Design the upper arm of a palletizing robot, which pivots at the elbow between fork ears 202 mm apart, on two taper roller bearings of 110 mm outside diameter whose cups start 62 mm either side of the middle. The wrist hangs 1,350 mm ahead on two 68 mm bearings starting 43 mm either side of the middle, between ears 160 mm apart; 500 mm behind the elbow and 5° below the arm's line, a rod with a 64 mm wide eye and a washer on each side, 74 mm between thrust faces, pulls on a 50 mm pin with 27 kN. Weight bends the arm by 3.5 kN m at the elbow, a 41 mm wide bundle of cables and air tubes must pass from elbow to wrist inside it, it is washed down, and the yearly need is 600.

Three parallel pivots on a hollow beam that cables run through: I cast it in ductile iron round a core for the hollow, with another for the clevis and a plain one through each hub.

The bending moment peaks at the elbow, so the box is 288 mm deep there and tapers to 116 at the wrist, about 148 and 136 mm wide. With 11 mm walls the elbow sees under 10 MPa, so stiffness and casting decide the wall.

Each bearing pair sits in one straight bore, with the cups standing on circlips. That lets a single boring bar pass right through, with no inner shoulders to machine. The hubs are 194 and 148 mm wide, which leaves 4 and 6 mm a side to the neighbours.

The tail is a clevis with ears 31 mm thick at the pin, faced on the inside for the washers. Two oval windows in each side lighten the arm, and one of the two harness clamps goes in there. Cables enter behind the elbow and leave beside the wrist. All three pivots are line-bored in one jig and honed.

The cable hole behind the elbow is 72 mm wide, 31 mm more than the bundle, which runs 4.5 mm off the middle and so clears the nearer side by 11 mm. The cables flex there and sharp edges would chafe them, so a cast lip rounds the edges to 4 mm. Inside, the lip lies 1 to 2 mm under the floor, and water runs out over it.

Wash water gets in at the windows. With the arm level it would stand over 65 mm deep ahead of the elbow and over 30 mm deep at the wrist, so a 12 mm hole is drilled through the floor at each place. The first starts 100 mm ahead of the elbow, square to the sloping underside, and slants back toward the hub, where it leaves some 2 mm of water. The other is at 1,275 mm. Even tripled at the edge of a hole, the elbow's stress stays under 30 MPa.

The model, in CadQuery:

```python
"""Upper arm."""

import math
import cadquery as cq

UPPER_ARM = 1350
CRANK, TAIL_DROP = 500, 5  # the tail lies 5 degrees under the upper arm's line
TAIL = (-CRANK * math.cos(math.radians(TAIL_DROP)), -CRANK * math.sin(math.radians(TAIL_DROP)))
DRAFT, STOCK = 1.5, 3
LEAD_IN = 1
EDGE_BREAK = 0.5  # off the mouths of open holes
CHAMFER_MILL, CHAMFER_TIP = 10, 1.5  # its diameter, and how deep its point runs beside an edge
RING_FIT = 0.02  # mean interference of a bearing's ring, as m6 and N7 give it
PITCH = {6: 1, 10: 1.5}
SPIRAL_CLIP = 2.2  # thickness of the elbow's spiral retaining clips
ELBOW_HUB = 97
ELBOW_SEAT = 62
ELBOW_CORE = 102
CLEVIS_IN = 38
CLEVIS_OUT = 68
THRUST_FACE = 37
THRUST_D = 74
TIP_HUB = 74
TIP_SEAT = 43
CLEVIS_BOSS = 96
ELBOW_BOSS = 136
TIP_BOSS = 98
NEAR = (0, -1, 0)
FAR = (0, 1, 0)


def polar(r, angle):
    return r * math.cos(math.radians(angle)), r * math.sin(math.radians(angle))


def across(point, y):
    """A point of the side view, at y."""
    return point[0], y, point[1]


def belt(plane, *circles):
    """The outline that runs anticlockwise round circles (x, y, r); a negative radius is a hollow."""
    runs = []
    for (x0, y0, r0), (x1, y1, r1) in zip(circles, circles[1:] + circles[:1]):
        heading = math.atan2(y1 - y0, x1 - x0) + math.asin((r0 - r1) / math.hypot(x1 - x0, y1 - y0))
        out = cq.Vector(math.sin(heading), -math.cos(heading))
        runs.append((cq.Vector(x0, y0) + out * r0, cq.Vector(x1, y1) + out * r1))
    outline = plane.moveTo(runs[0][0].x, runs[0][0].y)
    for (_, end), (following, _) in zip(runs, runs[1:] + runs[:1]):
        outline = outline.lineTo(end.x, end.y).tangentArcPoint((following.x, following.y), relative=False)
    return outline.close()


def oval(start, end, width):
    return (*start, width / 2), (*end, width / 2)


def slab(circles, y0, y1, edge=0, draft=DRAFT):
    """A belt of the side view, drawn from y0 to y1, with draft and a rounded far edge."""
    inset = abs(y1 - y0) * math.tan(math.radians(draft))
    base = belt(cq.Workplane("XZ", origin=(0, y0, 0)), *circles)
    solid = belt(base.workplane(offset=y0 - y1), *[(x, z, r - inset) for x, z, r in circles]).loft(ruled=True)
    if edge:
        solid = solid.faces(">Y" if y1 > y0 else "<Y").edges().fillet(edge)
    return solid


def spun(*corners, at, way):
    """A section of corners (r, height) revolved about way."""
    x_dir = cq.Vector(1, 0, 0) if abs(way[1]) > 0.5 else cq.Vector(0, 1, 0)
    plane = cq.Plane(origin=at, xDir=x_dir, normal=x_dir.cross(cq.Vector(*way)))
    return cq.Workplane(plane).polyline(corners).close().revolve(360, (0, 0, 0), (0, 1, 0))


def boss(point, y0, y1, d0, d1=None, edge=0):
    """A round boss about a point of the side view, from y0 to y1."""
    solid = spun((0, y0), (d0 / 2, y0), ((d1 or d0) / 2, y1), (0, y1), at=across(point, 0), way=FAR)
    if edge:
        solid = solid.faces(">Y" if y1 > y0 else "<Y").edges().fillet(edge)
    return solid


def block(x0, x1, y0, y1, z0, z1):
    return cq.Workplane("XY").box(x1 - x0, y1 - y0, z1 - z0, centered=False).translate((x0, y0, z0))


def facing(at, way, d, inner=0):
    top = STOCK + 1
    return spun((inner / 2, 0), (d / 2, 0), (d / 2, top), (inner / 2, top), at=at, way=way)


def line_bore(point, hub, d):
    """Right through, in one pass of a piloted boring bar."""
    r = d / 2
    return spun((0, -hub), (r + LEAD_IN, -hub), (r, LEAD_IN - hub), (r, hub - LEAD_IN), (r + LEAD_IN, hub), (0, hub),
                at=across(point, 0), way=FAR)


def rim(at, way, d):
    """The chamfer round a faced boss."""
    tip, half = d / 2 + CHAMFER_TIP - LEAD_IN, CHAMFER_MILL / 2
    return spun((tip, -CHAMFER_TIP), (tip + half, half - CHAMFER_TIP), (tip - half, half - CHAMFER_TIP), at=at, way=way)


def tapped(at, way, d, depth, mouth=0):
    """A tapped hole; under the thread, the drill goes three pitches further."""
    r = d / 2
    core, deep = r - PITCH[d] / 2, depth + 3 * PITCH[d]
    top = [(0, 2), (r + mouth + 2, 2), (r, -mouth)] if mouth else [(0, 2), (r, 2)]
    return spun(*top, (r, -depth), (core, -depth), (core, -deep), (0, -deep - 0.36 * core), at=at, way=way)


def clevis_cuts(point):
    """Both ears of a clevis for the parallel rod's pin."""
    tools = [line_bore(point, CLEVIS_OUT, 50)]
    for way in (NEAR, FAR):
        ear = across(point, way[1] * CLEVIS_OUT)
        tools += [facing(ear, way, 108), rim(ear, way, CLEVIS_BOSS),
                  facing(across(point, -way[1] * THRUST_FACE), way, THRUST_D + 4)]
    for angle in (0, 120, 240):
        x, z = polar(68 / 2, angle)
        tools.append(tapped((point[0] + x, -CLEVIS_OUT, point[1] + z), NEAR, 6, 14))
    return tools


def clevis_bosses(point):
    return [boss(point, way * y0, way * y1, d, d - 2) for way in (-1, 1)
            for y0, y1, d in ((50, CLEVIS_OUT + STOCK, CLEVIS_BOSS + 2), (45, THRUST_FACE - STOCK, THRUST_D + 1))]


def taper_housing(point, hub, face, d, seat, groove, clip):
    """One bore for two opposed taper roller bearings; each cup stands on a circlip."""
    return [*[facing(across(point, way[1] * hub), way, face, d - 16) for way in (NEAR, FAR)],
            line_bore(point, hub, d - RING_FIT),
            *[boss(point, way * (seat - clip), way * (seat + 0.15), groove) for way in (-1, 1)]]


TIP = (UPPER_ARM, 0)
UPPER_WALL = 11
UPPER_ROWS = [(-470, -36, 44, 63), (-300, -26, 148, 68), (-150, -28, 228, 72), (0, -22, 262, 74), (200, 18, 252, 74), (400, 56, 228, 72),
              (650, 32, 186, 70), (900, -2, 143, 69), (1130, -33, 100, 68), (1270, -48, 72, 68), (1350, -56, 56, 68)]
CABLE_HOLE = (-150, 0)  # in the floor behind the elbow, seen from above
CABLE_HOLE_RUN = 50  # between the centres of its ends
WRIST_OUTLET = (1215, 22)
DRAINS = [((100, -25.4), -66, 40), ((1275, -50.5), -90, 20)]  # where each starts under the floor, the angle at which it points out, and its depth
UPPER_WINDOWS = [((55, 180), (178, 174)), ((450, 148), (616, 122))]
UPPER_FIXINGS = [(360, 140), (360, 178), (1135, 18), (1135, 56)]


def upper_arm_cuts():
    tools = [*taper_housing((0, 0), ELBOW_HUB, 156, 110, ELBOW_SEAT, 114.5, SPIRAL_CLIP),
             *taper_housing(TIP, TIP_HUB, 112, 68, TIP_SEAT, 71, 2.5)]
    for way in (NEAR, FAR):
        tools.append(rim(across((0, 0), way[1] * ELBOW_HUB), way, ELBOW_BOSS))
        tools.append(rim(across(TIP, way[1] * TIP_HUB), way, TIP_BOSS))
        tools += [tapped(across(p, way[1] * 76), way, 10, 22, EDGE_BREAK) for p in UPPER_FIXINGS]
    r = 12 / 2
    for p, angle, depth in DRAINS:
        tools.append(spun((0, 2), (r + LEAD_IN + 2, 2), (r, -LEAD_IN), (r, -depth), (0, -depth),
                          at=across(p, 0), way=across(polar(1, angle), 0)))
    return tools + clevis_cuts(TAIL)


def upper_arm_body(inset=0):
    sections = []
    for x, under, top, half in UPPER_ROWS:
        z0, z1, y, r = under + inset, top - inset, half - inset, 22 - inset
        points = [(x, 0, z0 - 2), (x, y, z0), (x, y, z1), (x, 0, z1 + 2), (x, -y, z1), (x, -y, z0)]
        wire = cq.Wire.makePolygon([cq.Vector(*p) for p in points], close=True)
        sections.append(wire.fillet2D(r, [v for v in wire.Vertices() if abs(v.Center().y) > 1]))
    return cq.Workplane(obj=cq.Solid.makeLoft(sections))


def upper_arm_gaps():
    """The windows in both sides, the two cable holes and the tail's clevis."""
    windows = [belt(cq.Workplane("XZ"), *oval(a, b, 58)).extrude(130, both=True) for a, b in UPPER_WINDOWS]
    cable_hole = cq.Workplane("XY", origin=(*CABLE_HOLE, -90)).slot2D(CABLE_HOLE_RUN + 84, 84).extrude(110)
    outlet = cq.Workplane("XZ", origin=across(WRIST_OUTLET, 30)).slot2D(44 + 58, 58).extrude(-100)
    clevis = block(-600, -345, -CLEVIS_IN, CLEVIS_IN, -150, 190).edges("|Z and >X").fillet(25)
    return [*windows, cable_hole, outlet, clevis]


def cable_lip():
    """The lip of the hole behind the elbow, round where the cables flex; inside it lies under the floor, so that water runs out."""
    return (
        cq.Workplane("XY", origin=(*CABLE_HOLE, -31))
        .slot2D(CABLE_HOLE_RUN + 94, 94)
        .slot2D(CABLE_HOLE_RUN + 72, 72)
        .extrude(11.5)
        .faces("<Z or >Z")
        .edges()
        .fillet(4)
    )


def upper_arm_casting():
    room = (
        upper_arm_body(UPPER_WALL)
        .intersect(block(-325, 1285, -100, 100, -100, 300))
        .cut(boss((0, 0), -100, 100, 140))
    )
    arm = upper_arm_body()
    for way in (-1, 1):
        arm = (
            arm.union(slab(((0, 0, 78), (150, -140, -125), (272, 62, 12), (272, 84, 12), (-20, 84, 14)), 0, way * (ELBOW_HUB - 5), 6))
            .union(boss((0, 0), way * 80, way * (ELBOW_HUB + STOCK), 138, ELBOW_BOSS))
            .union(boss(TIP, 0, way * (TIP_HUB - 3), 124, 120, 8))
            .union(boss(TIP, way * 60, way * (TIP_HUB + STOCK), 100, TIP_BOSS))
            .union(slab(((*TAIL, 58), (-385, -100, -66), (-350, 0, 20), (-400, 55, 25)), 0, way * (CLEVIS_OUT - 2), 5))
        )
        for first, second in zip(UPPER_FIXINGS[::2], UPPER_FIXINGS[1::2]):
            arm = arm.union(slab(oval(first, second, 36), way * 64, way * 76, draft=10))
    arm = arm.cut(room)
    for gap in upper_arm_gaps():
        arm = arm.cut(gap)
    for part in (*clevis_bosses(TAIL), cable_lip()):
        arm = arm.union(part)
    for core in (boss((0, 0), -110, 110, ELBOW_CORE), boss(TIP, -90, 90, 60), boss(TAIL, -80, 80, 42)):
        arm = arm.cut(core)
    return arm


piece = upper_arm_casting()
for tool in upper_arm_cuts():
    piece = piece.cut(tool)

result = piece
```
